At the tail of a small quadcopter one part holds three aerials and takes the pull of the battery leads, up to 20 N; 3,000 a year. It hangs on two cross posts, 4 mm thick, the upper 5.5 mm above the lower, between brackets 19.6 mm apart; from the lower post's axis, the floor's top face is 3.5 mm down, the body's plates end 4.2 mm forward, the upper one, 18.5 to 20.5 mm up, cut back by an arch 19.2 mm wide to 8 mm forward in the middle, and two leads of 2.3 mm run upward side by side, 5.5 mm forward, where a 2.5 mm cable tie can hold them 16.6 mm up. Two 3 mm aerial tubes must stand at least 40 degrees apart and lean back from the battery, their 0.8 mm wires coming from the front; between them goes an aerial with a 3.7 mm boot, 4.6 mm long under a 4.6 mm collar, whose plug, 3.3 mm over its corners, has to pass through first. All aerials must pull out for repair.

Three holes at three different slants would need slides in a mould, which 3,000 parts don't justify. I print the mount in nylon powder, which needs no supports in the slanted sockets.

The boot's hole is drilled 0.1 mm under size. The boot, of soft PVC, fits by grip alone, and pushes in and pulls out again. The posts wouldn't: with nylon of 1,700 MPa and walls of 1.15 mm, a hole so much under size would press on its post with about 16 MPa over 235 mm², and at a friction of 0.25 each post would take some 950 N to push in. The post holes are drilled to 4.1 mm, since even 0.02 mm under size would take 190 N; the brackets keep the mount on the posts, where it can rock by about 1 degree either way. Nor would the tubes, of nylon with a 2 mm bore: about 13 MPa over 50 mm² would make some 160 N each, more than fingers can put on a 3 mm tube. Their sockets are drilled to 3.1 mm; a dab of silicone sealant round the mouth holds each tube, and peels off for repair. The posts run right through, so a tug on the leads can't pull the mount off. It is 19.2 mm wide, 0.2 mm clear of each bracket.

The tubes stand 47 degrees apart, about 5.5 mm deep. The boot's 3.6 mm hole lets the 3.3 mm plug through, and a wider recess takes the collar. All three ways open into a pocket in the front, 12 mm wide, where the wires enter.

A lug 4.6 mm wide reaches forward to the leads. The tie goes through its slot, round a 1.2 mm bar, and draws the leads against it.

The model, in CadQuery:

```python
"""Tail mount. x runs across, y to the rear and z up; the lower post's axis lies at y = 48.5, z = 8.5."""

import cadquery as cq

WASHER_T = 0.3
CAMERA_W = 19  # micro FPV camera standard
SIDE_IN = CAMERA_W / 2 + WASHER_T
POST_D = 4
POST_Y = 48.5
POST_Z = (8.5, 14)
MOUNT_PLAY, MOUNT_GRIP, AERIAL_WAY_D = 0.2, 0.1, 1.5  # play is clearance; the boot's hole is drilled under size by the grip
SLIDE_PLAY = 0.1  # the holes for posts and tubes are drilled so much over size, and sealant holds the tubes
TIE_W = 2.5
TIE_T = 0.9
TIE_Z = 25.1
LEADS_Y = 43
LUG_W, LUG_T, LUG_H = 4.6, 1.2, 5.6
MOUNT_OUTLINE = [(45.4, 5.5), (51.6, 5.5), (51.6, 15.5), (56.5, 20.5), (56.5, 22.5), (49.5, 28.4), (46.8, 28.4), (46.8, 22.5), (45.4, 20)]  # y, z
MOUNT_POCKET = (12, 8.6, 3.2, 18.7)  # width, twice the depth, height, z
TUBE_D = 3
TUBE_L = 37.5
TUBE_FOOT = (4.6, 50.7, 20.8)
TUBE_SPLAY = 23.5
TUBE_RAKE = 33
WHIP_FOOT = (0, 50.2, 21.4)
WHIP_RAKE = 30
WHIP_STEM_L = 10
WHIP_WAY_L = 3.5
BOOT_D, BOOT_L, BOOT_COLLAR = 3.7, 4.6, (4.6, 1.2)  # the aerial's boot is thicker than its U.FL plug, 3.3 over the corners, which goes through the mount first
POWER_D = 2.3


def tube_place(side):
    """An aerial tube's foot, with z along the tube."""
    return (
        cq.Location((side * TUBE_FOOT[0], *TUBE_FOOT[1:]))
        * cq.Location((0, 0, 0), (1, 0, 0), -TUBE_RAKE)
        * cq.Location((0, 0, 0), (0, 1, 0), side * TUBE_SPLAY)
    )


WHIP_PLACE = cq.Location(WHIP_FOOT) * cq.Location((0, 0, 0), (1, 0, 0), -WHIP_RAKE)

posts = (
    cq.Workplane("YZ")
    .pushPoints([(POST_Y, z) for z in POST_Z])
    .circle((POST_D + SLIDE_PLAY) / 2)
    .extrude(SIDE_IN, both=True)
)
lug = (
    cq.Workplane("XY")
    .box(LUG_W, 4, LUG_H, centered=(True, False, True))
    .edges("|X")
    .fillet(0.6)
    .cut(
        cq.Workplane("XY", origin=(0, LUG_T, 0))
        .box(2 * LUG_W, TIE_T + 2 * MOUNT_PLAY, TIE_W + 2 * MOUNT_PLAY, centered=(True, False, True))
    )
    .translate((0, LEADS_Y + POWER_D / 2, TIE_Z))
)
pocket = cq.Workplane("XY", origin=(0, MOUNT_OUTLINE[0][0], MOUNT_POCKET[3])).box(*MOUNT_POCKET[:3])

mount = (
    cq.Workplane("YZ")
    .polyline(MOUNT_OUTLINE)
    .close()
    .extrude(SIDE_IN - MOUNT_PLAY, both=True)
    .edges("|X")
    .fillet(1.2)
    .cut(posts)
    .union(lug)
    .cut(pocket)
)

for side in (-1, 1):
    foot = cq.Plane(tube_place(side))
    mount = mount.cut(cq.Workplane(foot).circle((TUBE_D + SLIDE_PLAY) / 2).extrude(TUBE_L))
    mount = mount.cut(cq.Workplane(foot).circle(AERIAL_WAY_D / 2).extrude(-3.2))

boot_top = cq.Plane(WHIP_PLACE * cq.Location((0, 0, BOOT_L)))
mount = mount.cut(cq.Workplane(boot_top).circle((BOOT_D - MOUNT_GRIP) / 2).extrude(-(BOOT_L + WHIP_WAY_L)))
mount = mount.cut(cq.Workplane(boot_top).circle(BOOT_COLLAR[0] / 2 + MOUNT_PLAY).extrude(WHIP_STEM_L))

result = mount
```
